We need a stand for a small upright circuit board inside a robot's cab. Datum: top of the 3 mm acrylic deck; x forward from the wheel axle, y left from the centreline.

The board is 42 long (x) and 58 high, centred at x −89, z 69. Its back faces +y and stands on four M3 standoffs, 10 long, in a 34 × 50 pattern; their feet lie at y −6.4. Solder joints on its back need air.

Users push plugs into it toward +y with up to 30 N; the worst one is at x −93, z 90. The board must not wobble or come loose.

A battery fills the deck behind x −86 to a height of 22. A wall with an opening between y −32 and 32 comes down at x −61. Keep the foot between x −86 and −58, inside that opening. Dry indoor use, 20 a year.

The push on a plug acts sideways, 90 mm above the deck, so I set the stem across the robot, where it takes that push edgewise. It is 2 mm aluminium sheet, cut by laser, with two bends: a foot turned back onto the deck and a carrier turned back beside the board.

The plug sits 30 mm behind the stem and also twists it by 30 × 30 = 900 N·mm. Just under the carrier the stem is 16.1 wide, which gives 3 × 900 / (16.1 × 2²) = 42 MPa in shear; 5052-H32 stands about 110.

Lower down the stem spreads to a foot 49 wide. Its two screws are 37 apart, and the far one sees at most 30 × 90 / 43 = 63 N. The foot ends at x −85, clear of the battery. The carrier matches the board's outline, with a 26 × 38 window behind the board's middle. The solder joints above and below the window get their air from the 10 mm standoffs.

The model, in CadQuery:

```python
"""Board mast. Drawn where it stands, with z measured from the floor: the deck's top, the brief's datum, lies at z 57.75. The stem lies across the robot, so that it takes the push on a plug edgewise; foot and carrier are bent back from it"""

import math
import cadquery as cq

SIDES = (1, -1)  # left, right
M3_FREE = 3.4
TYRE_D = 65
AXLE_Z = TYRE_D / 2
CASE_W = 22.5
ACRYLIC = 3
PLATE_Z = AXLE_Z + CASE_W / 2
PLATE_TOP = PLATE_Z + ACRYLIC
POST_L = 8
DECK_Z = PLATE_TOP + POST_L
DECK_TOP = DECK_Z + ACRYLIC
STANDOFF_L = 10
BOARD_EDGE = 4
SOUND_X, SOUND_Z, SOUND_Y, SOUND_W, SOUND_H = -89, 127, -16.4, 42, 58
SOUND_HOLES = [(a * (SOUND_W / 2 - BOARD_EDGE), b * (SOUND_H / 2 - BOARD_EDGE)) for a in SIDES for b in SIDES]
MAST_T, MAST_R, MAST_WINDOW = 2, 2, (26, 38)
MAST_X, MAST_Y, MAST_TOE, MAST_TOP = -64, SOUND_Y + STANDOFF_L, -85, 144  # the stem's rear face, the carrier's right face, the foot's end, the stem's top
MAST_BASE, MAST_WAIST, MAST_HEAD = (-27, 22), (15, 90), 6  # the stem's edges at the deck, its left edge and height at the waist, and that edge at the top
MAST_SCREWS = [(-77, y) for y in (MAST_BASE[0] + 6, MAST_BASE[1] - 6)]


def polar(r, degrees, centre=(0, 0)):
    return (centre[0] + r * math.cos(math.radians(degrees)), centre[1] + r * math.sin(math.radians(degrees)))


def strip(workplane, end, centre):
    """The section of a bent panel: a flat from its end to the bend, and a quarter turn about the centre."""
    x, y = centre
    inner, outer = MAST_R, MAST_R + MAST_T
    return (
        workplane.moveTo(end, y - outer)
        .lineTo(x, y - outer)
        .threePointArc(polar(outer, -45, centre), (x + outer, y))
        .lineTo(x + inner, y)
        .threePointArc(polar(inner, -45, centre), (x, y - inner))
        .lineTo(end, y - inner)
        .close()
    )


neck, (right, left), low = MAST_T + MAST_R, MAST_BASE, SOUND_Z - SOUND_H / 2
root, edge, bend_x = DECK_TOP + neck, MAST_Y + neck, MAST_X - MAST_R

stem = (
    cq.Workplane("YZ", origin=(MAST_X, 0, 0))
    .polyline([(right, root), (left, root), (left, root + 2 * neck), MAST_WAIST, (MAST_HEAD, MAST_TOP), (edge, MAST_TOP), (edge, MAST_WAIST[1]), (right, root + 2 * neck)])
    .close()
    .extrude(MAST_T)
    .edges(
        cq.selectors.NearestToPointSelector((MAST_X + MAST_T / 2, edge, MAST_WAIST[1]))
        + cq.selectors.NearestToPointSelector((MAST_X + MAST_T / 2, MAST_HEAD, MAST_TOP))
    )
    .fillet(BOARD_EDGE)
)

screws = cq.Workplane("XY", origin=(0, 0, DECK_TOP)).pushPoints(MAST_SCREWS).circle(M3_FREE / 2).extrude(MAST_T)
foot = strip(cq.Workplane("XZ", origin=(0, left, 0)), MAST_TOE, (bend_x, root)).extrude(left - right).cut(screws)

bend = strip(cq.Workplane("XY", origin=(0, 0, low)), bend_x - neck, (bend_x, edge)).extrude(MAST_TOP - low)

window = cq.Sketch().rect(*MAST_WINDOW).vertices().fillet(BOARD_EDGE)
carrier = (
    cq.Workplane("XZ", origin=(SOUND_X, MAST_Y, SOUND_Z))
    .rect(SOUND_W, SOUND_H)
    .extrude(-MAST_T)
    .edges("|Y and (<X or >Z)")
    .fillet(BOARD_EDGE)
    .faces("<Y")
    .workplane(centerOption="CenterOfBoundBox")
    .placeSketch(window)
    .cutThruAll()
    .faces("<Y")
    .workplane(centerOption="CenterOfBoundBox")
    .pushPoints(SOUND_HOLES)
    .hole(M3_FREE)
)

result = stem.union(foot).union(bend).union(carrier)
```
